Four posts hold the upper plate of a medical console's frame above its floor plate.

- Both plates are 6 mm steel, with 442 mm between their faces.
- Heights are measured from the floor plate. On the inner face of every post, one M5 screw holds a shelf at 216 mm.
- On the outer face of the two rear posts, M5 screws hold sheet covers at 17, 85, 127, 272 and 417 mm.
- All screws lie on the post's centreline. Nobody can reach inside once the frame is closed.
- Load: at most 800 N down one post, if it alone carried everything above.
- Indoors, wiped with disinfectant.
- 240 a year. One design for all four positions is preferred.

With no access behind the screws, the post has to hold its own threads. I use square steel tube with M5 blind rivet nuts in 7 mm holes: five in one wall, one in the opposite wall. The front posts are the same piece turned round, with five holes left empty, so one length and one drilling jig serve all.

The tube is 25 x 25 mm with a 2.5 mm wall. That wall lies within the nuts' grip of up to 3 mm and welds well to 6 mm plate. A nut reaches 12 mm in from the face, and the tube is deep enough for it.

Strength doesn't decide the size: 800 N on the 197 mm² left beside a hole is 4.1 MPa. S235 is cheap and weldable. The tube is sawn square to 442 mm and coated after the frame is welded.

The part in CadQuery (millimetres):

```python
"""Upright."""

import cadquery as cq

CASTOR_H = 132
PLATE_T = 6
FLOOR_Z = CASTOR_H + PLATE_T
UPRIGHT = 25
UPRIGHT_WALL = 2.5
DECK_Z = 580
DOOR_SCREW_ZS = (265, 410, 555)
PANEL_SCREW_ZS = (155, 223)
SHELF_Z = 370
SHELF_LIP = 25
RIVET_NUT_D = 7


def make_box_tube(w, d, wall, length):
    outer = cq.Workplane("XY").rect(w, d).extrude(length).edges("|Z").fillet(1.5 * wall)
    inner = cq.Workplane("XY").rect(w - 2 * wall, d - 2 * wall).extrude(length).edges("|Z").fillet(0.5 * wall)
    return outer.cut(inner)


SHELF_SCREW_Z = SHELF_Z - SHELF_LIP + 9

tube = make_box_tube(UPRIGHT, UPRIGHT, UPRIGHT_WALL, DECK_Z - FLOOR_Z)

back_holes = (
    cq.Workplane("XZ", origin=(0, UPRIGHT / 2, 0))
    .pushPoints([(0, z - FLOOR_Z) for z in DOOR_SCREW_ZS + PANEL_SCREW_ZS])
    .circle(RIVET_NUT_D / 2)
    .extrude(UPRIGHT_WALL)
)
front_hole = (
    cq.Workplane("XZ", origin=(0, -UPRIGHT / 2, 0))
    .center(0, SHELF_SCREW_Z - FLOOR_Z)
    .circle(RIVET_NUT_D / 2)
    .extrude(-UPRIGHT_WALL)
)

result = tube.cut(back_holes).cut(front_hole)
```
